- Keeps the outer ring of a motor's front bearing against its shoulder when a coupling is pushed on or the motor is dropped in transit.
- Datum: rear face of the bearing, positive toward the winding.
- Bearing 30 x 62 x 16. It stands 0.15 mm proud of the aluminium hub round it. Only the outer ring may be touched; the inner ring and a 36 mm shaft collar turn inside.
- Hub: M3 threads, 6.5 deep, at radius 35, four at 90°.
- Winding supports begin at 5.5, from radius 37; stay inside radius 43.
- Steady thrust 98 N; up to about 100 °C, dry.
- 20,000 a year.

A flat ring does this, and in this number it is pierced and blanked from DC01 strip in one press tool, then zinc-plated.

The 56 mm bore overlaps the 62 mm outer ring by 3 mm all round and stays clear of the inner ring and the collar. The outside is 80 mm, which leaves 1.6 mm of metal beyond the screw heads.

Ordinary cap heads, 3 mm high, would end at 6 mm and hit the winding supports, which start at 5.5. So the four holes are countersunk and the heads lie flush at 3 mm, leaving 2.5 mm of air. The thickness follows from that: the countersink takes 1.7 mm, and 1.3 mm of straight hole remains under it.

Because the bearing stands 0.15 mm proud, the ring lands on it before it reaches the hub and springs slightly as the screws are drawn down.

The model, in CadQuery:

```python
"""Bearing retainer."""

import cadquery as cq

THREADS = {2.5: (0.45, 2.05, 2.9), 3: (0.5, 2.5, 3.4), 4: (0.7, 3.3, 4.5), 6: (1, 5, 6.6)}
RETAINER_BORE, RETAINER_D, RETAINER_T, RETAINER_SCREW_R = 56, 80, 3, 35
FRONT_RIBS = 8
SUNK_HEAD_D = 6.72

retainer = (
    cq.Workplane("XY")
    .circle(RETAINER_D / 2)
    .circle(RETAINER_BORE / 2)
    .extrude(RETAINER_T)
    .faces(">Z")
    .workplane(origin=(0, 0, RETAINER_T))
    .polarArray(RETAINER_SCREW_R, 180 / FRONT_RIBS, 360, FRONT_RIBS // 2)
    .cskHole(THREADS[3][2], SUNK_HEAD_D, 90)
)

result = retainer
```
